- Yearly need: 1,500.
- Holds a robot's cable harness beside its turning shoulder, so that it can't rub on the casting.
- Mounts on two upright pads with M10 threads, 106 mm apart on a level line. Datum: the point midway between them, on the pads' face.
- The harness is 28 mm thick and runs level, parallel to the pads. Its middle lies 64 mm out from the datum and 3 mm below it.
- It is held by 7.6 mm cable ties at two places, 42 mm to one side of the datum and 30 mm to the other.
- The moving arm tugs at it with up to 50 N in any direction.
- Ties must not be able to slip off, and edges must not cut them.
- Indoors, in view.

A shelf under the harness, with something for the ties to go round, answers all of this in one bent piece. It is laser-cut from 3 mm S355, bent once at an inside radius of 6 mm, tumbled so that the edges don't cut the ties, and powder coated.

The upright foot is 140 mm wide and 38 mm high, with two 11 mm holes at 106 mm. The shelf reaches 78 mm out. A window of 110 x 24 mm leaves a bar 30 mm wide along its outer edge, with its middle 63 mm out, under the harness. Ties pass through the window and round the bar. One long window serves both tie places and lets the fitter shift them.

Beside the window 2 x 15 mm of sheet remain. A 50 N tug at the tie 42 mm off centre puts 84% on the nearer strip. At the window's inner edge that bends it with 42 x 40 = 1,680 N mm, or 75 MPa.

The model, in FreeCAD:

```python
"""Shoulder bracket. Its foot lies on z = 0, the pads' face: x points up, z out from the pads, and the brief's datum is at (22, 0, 0)."""

import math

import FreeCAD as App
import Part
from FreeCAD import Vector

WINDOW_CORNER = 1.5
CLEARANCE = {3: 3.4, 4: 4.5, 5: 5.5, 6: 6.6, 8: 9, 10: 11, 12: 13.5, 16: 17.5}
SIDE_PADS = (-53, 53)
BRACKET_THICK = 3
BEND_RADIUS = 6

width, foot, leg, bolt = 140, 38, 78, 10
holes = [(22, y) for y in SIDE_PADS]
windows = [(110, 24, (0, 36))]


def angle_profile():
    """The bent strip's section, on the bracket's low-y side."""
    bend = BEND_RADIUS + BRACKET_THICK  # outer radius, and the bend's centre in x and z

    def point(x, z):
        return Vector(x, -width / 2, z)

    def bend_arc(radius):
        middle = bend - radius * math.sqrt(0.5)
        return Part.Arc(point(bend - radius, bend), point(middle, middle), point(bend, bend - radius)).toShape()

    def line(start, end):
        return Part.LineSegment(point(*start), point(*end)).toShape()

    return Part.Face(Part.Wire([
        bend_arc(bend),
        line((bend, 0), (foot, 0)),
        line((foot, 0), (foot, BRACKET_THICK)),
        line((foot, BRACKET_THICK), (bend, BRACKET_THICK)),
        bend_arc(BEND_RADIUS),
        line((BRACKET_THICK, bend), (BRACKET_THICK, leg)),
        line((BRACKET_THICK, leg), (0, leg)),
        line((0, leg), (0, bend)),
    ]))


def window_cutter(across, height, at):
    """A block through the leg, with rounded corners."""
    corner = Vector(0, at[0] - across / 2, at[1] - height / 2)
    block = Part.makeBox(BRACKET_THICK, across, height, corner)
    corners = [e for e in block.Edges if e.BoundBox.XLength > BRACKET_THICK / 2]
    return block.makeFillet(WINDOW_CORNER, corners)


def angle_bracket():
    piece = angle_profile().extrude(Vector(0, width, 0))
    for x, y in holes:
        piece = piece.cut(Part.makeCylinder(CLEARANCE[bolt] / 2, BRACKET_THICK, Vector(x, y, 0)))
    for window in windows:
        piece = piece.cut(window_cutter(*window))
    return piece


result = angle_bracket()
Part.show(result)
```
